Between the two decks of a drone's hub, an M3 screw tightened to 0.7 N m passes midway between two hinge cheeks, which hold the decks 20 mm apart to within 0.07 mm. The piece wanted here surrounds that screw: it must let the decks grip the cheeks with about 700 N first, then stop them from dishing further, and it must keep the screw's thread off supply leads whose nearest surface is 2.9 mm from the screw's axis. The decks give about 0.02 mm in all for each 100 N; 1,600 pieces a year.

This sleeve has to be slightly too short, by a controlled amount. The decks give about 0.15 mm under 700 N, so I make it 19.85 mm long against the cheeks' 20. I hold its length to 0.03 mm; with the cheeks' 0.07 the gap can't close up before the cheeks are gripped.

It is turned from 6061-T6, which faces both ends square to the bore and keeps that length easily. The bore is 3.2 mm for the M3 screw. The outside is 5 mm, which leaves 0.4 mm to the leads.

The screw pulls about 0.7 / (0.2 x 0.003) = 1,170 N. Even if all of it came onto the sleeve's chamfered end, 7.2 mm², that would be 163 MPa, still under yield. Chamfers of 0.3 mm take the sharp outer edges away from the leads' insulation.

CAD program (build123d, mm):

```python
"""Corner sleeve. Limits how far the corner screw dishes the plates, and keeps the leads off its thread."""

from build123d import *

M3_CLEAR = 3.2
LEAD_IN = 0.3
HUB_GAP = 20
POST_D = 5
PINCH = 0.15  # a corner sleeve is so much lower than the cheeks beside it, so its screw first draws both plates onto them with about 700 N


def outline(corners):
    """A polygon from corners (x, y) or (x, y, fillet radius)."""
    with BuildSketch(mode=Mode.PRIVATE) as sketch:
        with BuildLine():
            Polyline(*[c[:2] for c in corners], close=True)
        make_face()
        for x, y, radius in (c for c in corners if len(c) == 3):
            fillet(sketch.vertices().sort_by_distance((x, y, 0))[0], radius)
    return sketch.sketch


def section(corners):
    """The half section (radius, height) of a round piece."""
    return Plane.XZ * outline(corners)


def ring_section(bore, d, low, high, inner=0.0, outer=0.0):
    """The half section of a ring, with chamfers at its inner and outer edges."""
    a, b = bore / 2, d / 2
    corners = [(a, low + inner), (a + inner, low), (b - outer, low), (b, low + outer), (b, high - outer), (b - outer, high), (a + inner, high), (a, high - inner)]
    return section(list(dict.fromkeys(corners)))


d = POST_D
length = HUB_GAP - PINCH

with BuildPart() as sleeve:
    revolve(ring_section(M3_CLEAR, d, -length / 2, length / 2, outer=LEAD_IN), Axis.Z)

result = sleeve.part
```
